- Front window of a slim underwater camera that must see clearly at 300 m, where the sea presses with 3.02 MPa.
- Housing: aluminium tube with a 28 mm bore at its mouth. Datum: the mouth. The bore ends in a flat ledge with a 22 mm opening, and the lens sits behind it. The ledge can be placed up to 15 mm deep.
- A screwed bezel with a 24 mm opening keeps the window from falling out.
- The seal must be made within the 28 mm bore, with a standard O-ring of 2 mm cord.
- Must be replaceable on a quay without special tools.
- 20 a year.

Cast acrylic is clear, cheap to turn and easy to polish, and at 20 a year nothing justifies a mould. The window is a plain disc, 27.95 mm across, so it drops into the 28 mm bore.

The sea bends it over the ledge's 22 mm opening. At 10 mm thick it bears 1.24 × 3.02 × (11/10)² = 4.5 MPa, low enough for acrylic to carry for long periods. The ledge itself takes 1,860 N on the 199 mm² inside the window's edge chamfer, or 9 MPa.

The O-ring groove runs round the edge at mid-thickness, 2.65 mm wide, with 3.7 mm of acrylic on each side. Its floor is 24.8 mm across, which squeezes the 2 mm cord by 20% and lies just outside the bezel's 24 mm opening, so the groove doesn't cut into the view. Both faces are polished.

The part in CadQuery (millimetres):

```python
"""Arm camera window."""

import cadquery as cq

EDGE = 0.4  # lead-in on turned edges and reamed seats
PLAY = 0.05  # comes off each running shaft and spigot
GLAND = {2: (1.6, 2.65), 3: (2.4, 4)}  # O-ring cord: depth and width of its groove
ARM_CAMERA = (36, 178, 40, 17, 10, 21)
WINDOW_SEAL = -5


def gland(diameter, middle, cord=2):
    """Ring that cuts an O-ring groove in a spigot; its depth is measured from the bore."""
    depth, width = GLAND[cord]
    return (
        cq.Workplane("XY", origin=(0, 0, middle - width / 2))
        .circle(diameter / 2)
        .circle(diameter / 2 - depth)
        .extrude(width)
    )


def window_d(sizes):
    return sizes[0] - 8


sizes = ARM_CAMERA

r = (window_d(sizes) - PLAY) / 2
window = (
    cq.Workplane("XY")
    .circle(r)
    .extrude(-sizes[4])
    .edges("%CIRCLE")
    .chamfer(EDGE)
    .cut(gland(window_d(sizes), WINDOW_SEAL))
)

result = window
```
